A servo that turns a spray head stands upright in this foot, which must place it, take its 1.1 N m stall torque and keep dripping water out of it. In mm from the servo's shaft, seen from above, the case covers −10 to 10 across and −10.1 to 30.3 lengthwise; its lead leaves the −10.1 end through a grommet 6 wide, whose underside is 1.8 above the case's bottom. The foot rests on two 30×35 pads centred at (−10.5, 4) and (30.5, 4), and two 3 mm dowels at (−19, 4) and (39, 4) stand 1.5 above them; one foot is needed a year.

Drips will collect in any dish under the head, so the height of the servo matters most. The tray is 5 mm high with a 1.5 mm floor. A solid plinth adds 1.75 mm, which lifts the grommet's underside to 5.05 mm, just over the brim. Two drains of 16 × 10 mm, clear of the pads, empty the tray long before that.

Round the case runs a kerb 1.3 mm thick with 0.2 mm of play. At stall it sees about 1.1 / 0.0404 = 27 N at the case's ends, shared with the adhesive under the servo. It is open for 8 mm below the lead, and a sill fills the channel from there to the wall; the lead passes above it, as the grommet's underside is 1.8 mm higher.

The floor is as thick as the dowels stand proud. One dowel has a round 3.3 mm hole, the other a slot 4.6 mm long, so a small error in their spacing does no harm.

It is printed on its floor in clear PETG.

CAD program (FreeCAD, mm):

```python
"""Tray. The origin is the middle of its underside; the servo's shaft (the pan axis) stands at (-5, -13)."""

import math

import FreeCAD as App
import Part
from FreeCAD import Vector

TRAY_L, TRAY_W, TRAY_H, TRAY_R, TRAY_T, TRAY_DRAFT = 83, 56, 5, 10, 1.5, 5
TRAY_LIP, TRAY_LIP_T, TRAY_COVE = 0.7, 1.2, 0.75
TRAY_SHIFT, PADS_SHIFT = (5, 13), (10, 4)  # their middles, from the pan axis
PLINTH_H, KERB_T, KERB_GAP, KERB_NOTCH = 1.75, 1.3, 0.2, 8  # keeps the servo's grommet and board above the brim; the kerb locates it and takes its torque
DRAIN_L, DRAIN_W, DRAINS = 16, 10, [(-28, 17), (28, 17)]
LOCATOR_D = 3
LOCATOR_PITCH = 58
LOCATOR_PLAY = 0.3
LOCATOR_SLOT = 4.6
SERVO_L = 40.4
SERVO_W = 20
SERVO_NOSE = 10.1
SERVO_R = 1.2
SERVO_MID = SERVO_NOSE - SERVO_L / 2
LOCATORS = [Vector(PADS_SHIFT[0] + side * LOCATOR_PITCH / 2, PADS_SHIFT[1], 0) for side in (-1, 1)]
FOOT_IN_TRAY = Vector(-TRAY_SHIFT[0], -TRAY_SHIFT[1], 0)
SERVO_CENTRE = FOOT_IN_TRAY + Vector(0, -SERVO_MID, 0)


def tub(z, length, width, depth, draft, corner, edge):
    """A tapered block with round corners that hangs from height z, and a round edge at its far face."""
    inset = depth * math.tan(math.radians(draft))
    x, y = length / 2, width / 2
    block = Part.makeWedge(-x, 0, -y, -y + inset, -x + inset, x, depth, y, y - inset, x - inset)
    block.rotate(Vector(0, 0, 0), Vector(1, 0, 0), -90)
    block.translate(Vector(0, 0, z))
    block = block.makeFillet(corner, [e for e in block.Edges if e.BoundBox.ZLength > depth / 2])
    far_face = min(block.Faces, key=lambda f: f.CenterOfMass.z)
    return block.makeFillet(edge, far_face.Edges)


def rounded_rectangle(length, width, radius, middle):
    """A wire with round corners, level at the height of its middle."""
    x, y = length / 2 - radius, width / 2 - radius
    arcs = []
    for i, (cx, cy) in enumerate([(x, y), (-x, y), (-x, -y), (x, -y)]):
        circle = Part.Circle(middle + Vector(cx, cy, 0), Vector(0, 0, 1), radius)
        arcs.append(Part.Arc(circle, i * math.pi / 2, (i + 1) * math.pi / 2))
    edges = []
    for i, arc in enumerate(arcs):
        edges.append(arc.toShape())
        edges.append(Part.LineSegment(arc.EndPoint, arcs[(i + 1) % 4].StartPoint).toShape())
    return Part.Wire(edges)


def slot(length, width, height, middle):
    """An upright block with round ends, along x."""
    r = width / 2
    x = length / 2 - r
    a, b = middle + Vector(-x, -r, 0), middle + Vector(x, -r, 0)
    c, d = middle + Vector(x, r, 0), middle + Vector(-x, r, 0)
    outline = Part.Wire([
        Part.LineSegment(a, b).toShape(),
        Part.Arc(b, middle + Vector(length / 2, 0, 0), c).toShape(),
        Part.LineSegment(c, d).toShape(),
        Part.Arc(d, middle + Vector(-length / 2, 0, 0), a).toShape(),
    ])
    return Part.Face(outline).extrude(Vector(0, 0, height))


def tray_openings():
    """Two drains, and a hole and a slot for the dowels."""
    openings = [slot(DRAIN_L, DRAIN_W, TRAY_H, Vector(x, y, 0)) for x, y in DRAINS]
    openings.append(Part.makeCylinder((LOCATOR_D + LOCATOR_PLAY) / 2, TRAY_H, FOOT_IN_TRAY + LOCATORS[0]))
    openings.append(slot(LOCATOR_SLOT, LOCATOR_D + LOCATOR_PLAY, TRAY_H, FOOT_IN_TRAY + LOCATORS[1]))
    return openings


def round_servo(z, gap, height):
    outline = rounded_rectangle(SERVO_W + 2 * gap, SERVO_L + 2 * gap, SERVO_R + gap, SERVO_CENTRE + Vector(0, 0, z))
    return Part.Face(outline).extrude(Vector(0, 0, height))


seat = TRAY_T + PLINTH_H
tray = tub(TRAY_H, TRAY_L, TRAY_W, TRAY_H, TRAY_DRAFT, TRAY_R, TRAY_T)

lip_l, lip_w, lip_r = TRAY_L + 2 * TRAY_LIP, TRAY_W + 2 * TRAY_LIP, TRAY_R + TRAY_LIP
lip_z = TRAY_H - TRAY_LIP_T
lip_outline = rounded_rectangle(lip_l, lip_w, lip_r, Vector(0, 0, lip_z))
lip = Part.Face(lip_outline).extrude(Vector(0, 0, TRAY_LIP_T))
inset = 2 * TRAY_LIP * math.tan(math.radians(40))
lip_foot = rounded_rectangle(lip_l - 2 * inset, lip_w - 2 * inset, lip_r - inset, Vector(0, 0, lip_z - 2 * TRAY_LIP))
lip_slope = Part.makeLoft([lip_foot, lip_outline], True, True)
tray = tray.fuse(lip).fuse(lip_slope).removeSplitter()

tray = tray.cut(tub(TRAY_H, TRAY_L - 2 * TRAY_T, TRAY_W - 2 * TRAY_T, TRAY_H - TRAY_T, TRAY_DRAFT, TRAY_R - TRAY_T, TRAY_COVE))

# plinth, with a kerb round the servo that is open under its lead
kerb = KERB_GAP + KERB_T
tray = tray.fuse(round_servo(TRAY_T, kerb, TRAY_H - TRAY_T)).removeSplitter()
plinth_foot = []
for e in tray.Edges:
    c = e.CenterOfMass - SERVO_CENTRE
    if abs(c.z - TRAY_T) < 0.01 and abs(c.x) < SERVO_W / 2 + kerb + 0.1 and abs(c.y) < SERVO_L / 2 + kerb + 0.1:
        plinth_foot.append(e)
tray = tray.makeFillet(TRAY_COVE, plinth_foot)
tray = tray.cut(round_servo(seat, KERB_GAP, TRAY_H - seat))
notch_corner = FOOT_IN_TRAY + Vector(-KERB_NOTCH / 2, -SERVO_NOSE - 3 * KERB_T / 2, seat)
tray = tray.cut(Part.makeBox(KERB_NOTCH, 3 * KERB_T, TRAY_H, notch_corner))

# a sill fills the channel under the lead, from the plinth to the wall
sill = Part.makeBox(
    KERB_NOTCH,
    (TRAY_W - TRAY_T) / 2 - TRAY_SHIFT[1] - SERVO_NOSE,
    PLINTH_H,
    Vector(-TRAY_SHIFT[0] - KERB_NOTCH / 2, TRAY_T / 2 - TRAY_W / 2, TRAY_T),
)
tray = tray.fuse(sill).removeSplitter()

for opening in tray_openings():
    tray = tray.cut(opening)

result = tray.removeSplitter()
Part.show(result)
```
